An emergency stop button on a vehicle's control panel must be easy to hit and hard to knock by accident. We want it sunk, standing 15 mm above the panel instead of its full 30 mm. You are designing what holds it.

Datum: the button's axis and the panel's underside. The panel is 3 mm aluminium with a 54 mm hole. Three M3 studs point down from it, 7 mm long, on a 69 mm circle at 60, 180 and 300 degrees. Directly under the panel lies a 3 mm steel sheet with a 79 mm opening. The button has a 39 mm cap, needs a 22.5 mm hole and is held by a nut from behind. Fingers must get round the cap to pull it out.

Allow for a slap of 250 N. Indoor use. The panel has one such button, so 300 a year.

Sinking a 30 mm button to 15 mm puts its seat 12 mm below the panel's underside. That calls for a cup with a flange, which is a lathe part. I turn it from yellow acetal bar; an injection mould would not pay at 300 a year. The usual black bar won't do: the well is the background of a red stop button, and IEC 60204-1 wants that yellow. The bar is coloured right through, as paint hardly sticks to acetal.

The inside is 54 mm, flush with the panel's hole, and leaves 7.5 mm round the cap for fingertips. The wall is 2.5 mm. The floor is 3 mm with a 22.5 mm hole, and a slap of 250 N shears it with 250 / (π x 54 x 3) = 0.5 MPa. Bending asks more of it: with the load at the hole's edge, 15.75 mm inside the wall, the floor sees at most 250 / (π x 54) x 15.75 x 6 / 3² = 15.5 MPa at the wall. Acetal yields at about 65 MPa, so it holds.

The flange is 77 mm across, so it drops into the sheet's opening with 1 mm to spare all round, and 3 mm thick like the sheet. Its three 3.4 mm holes go over the studs, which leaves 4 mm of stud for the nuts.

CAD program (CadQuery, mm):

```python
"""Stop well, turned from yellow acetal bar: it is the background of a red stop button (IEC 60204-1)."""

from math import cos, radians, sin
import cadquery as cq

SHEET = 3
PANEL_HOLE = 22.5  # IEC 60947-5-1 mounting hole
WELL_D, WELL_WALL, WELL_DEPTH, WELL_FLANGE, WELL_PCD = 54, 2.5, 12, 77, 69
WELL_STUDS = [(WELL_PCD / 2 * cos(radians(a)), WELL_PCD / 2 * sin(radians(a))) for a in (60, 180, 300)]
CLEAR = {3: 3.4, 4: 4.5, 5: 5.5, 6: 6.6, 8: 9, 10: 11}
CHAMFER = 0.5

inside, outside, bottom = WELL_D / 2, WELL_D / 2 + WELL_WALL, -WELL_DEPTH - SHEET

# Half section of (radius, z), revolved about z
result = (
    cq.Workplane("XZ")
    .polyline([
        (inside, 0),
        (WELL_FLANGE / 2, 0),
        (WELL_FLANGE / 2, -SHEET),
        (outside, -SHEET),
        (outside, bottom + CHAMFER),
        (outside - CHAMFER, bottom),
        (PANEL_HOLE / 2, bottom),
        (PANEL_HOLE / 2, -WELL_DEPTH),
        (inside, -WELL_DEPTH),
    ])
    .close()
    .revolve(360, (0, 0, 0), (0, 1, 0))
    .faces(">Z")
    .workplane(origin=(0, 0, 0))
    .pushPoints(WELL_STUDS)
    .hole(CLEAR[3])
)
```
